- Joins a robot's track wheel to its axle, and lets the wheel come off without disturbing the bearings.
- Datum: the axle's collar face; outward is positive.
- Axle: 24.98 mm in diameter, ending at 40, with an M10 thread in its end for a bolt and a 33 mm washer. Its key is 8 × 7 × 28, from 6 to 34, and stands 3 mm out of the shaft.
- Wheel: a 10 mm thick disc whose inner face lies at 28. Centre bore 45 mm, four 11 mm holes on a 101.6 mm circle, fixed with M10 × 20 bolts.
- Torque: 115 Nm at most, in both directions. Radial load 2 kN.
- Mud and water.
- 160 a year.

The key decides the material. At 115 Nm it pushes with 115 / 0.0125 = 9.2 kN. Its straight flank is 20 mm long and bears on 3 mm of hub, which makes 153 MPa. Aluminium would have little in hand under reversing load, so I turn the hub from C45. That rusts in mud and water, so the hub is painted. The bore, the keyway, the spigot, the threads and the clamped faces stay free of paint, and the bore and the spigot are greased at assembly.

The barrel is 48 mm across, which leaves 8 mm over the keyway. The flange is 124 mm across and 10 mm thick, with its face at 28. The M10 threads are cut in it, and the 20 mm bolts fill disc and flange exactly. A 44.94 mm spigot centres the wheel, so the bolts only clamp.

The hub is 41 mm long and the axle ends at 40. The end washer therefore presses on the hub, not on the axle, and holds it hard against the collar.

The part in CadQuery (millimetres):

```python
"""Hub."""

import cadquery as cq

RUN = 0.06
TRACK_Y = 270
DISC_IN = 2
WHEEL_BORE = 45
WHEEL_PCD = 101.6
AXLE_D = 25
AXLE_Y = 232
AXLE_COLLAR_L = 12
HUB_L = 41
HUB_D = 124
AXLE_KEY = (8, 7, 28, 4)


def keyway(key, shaft_d, length):
    """The DIN 6885 slot through a hub."""
    depth = shaft_d / 2 + key[1] - key[3] + 0.3
    return cq.Workplane("XY").box(depth, key[0], length, centered=(False, True, False))


bore, spigot, face = AXLE_D / 2, (WHEEL_BORE - RUN) / 2, TRACK_Y + DISC_IN - AXLE_Y - AXLE_COLLAR_L
hub = (
    cq.Workplane("XZ")
    .moveTo(bore + 1, 0)
    .lineTo(23, 0)
    .lineTo(24, 1)
    .lineTo(24, face - 13)
    .tangentArcPoint((27, face - 10), relative=False)
    .lineTo(HUB_D / 2 - 1, face - 10)
    .lineTo(HUB_D / 2, face - 9)
    .lineTo(HUB_D / 2, face - 1)
    .lineTo(HUB_D / 2 - 1, face)
    .lineTo(spigot, face)
    .lineTo(spigot, HUB_L - 1)
    .lineTo(spigot - 1, HUB_L)
    .lineTo(bore + 0.5, HUB_L)
    .lineTo(bore, HUB_L - 0.5)
    .lineTo(bore, 1)
    .close()
    .revolve(360, (0, 0, 0), (0, 1, 0))
)
hub = hub.cut(keyway(AXLE_KEY, AXLE_D, HUB_L))
holes = (
    cq.Workplane("XY", origin=(0, 0, face))
    .polarArray(WHEEL_PCD / 2, 45, 360, 4)
    .circle(10 / 2)
    .extrude(-10)
)

result = hub.cut(holes)
```
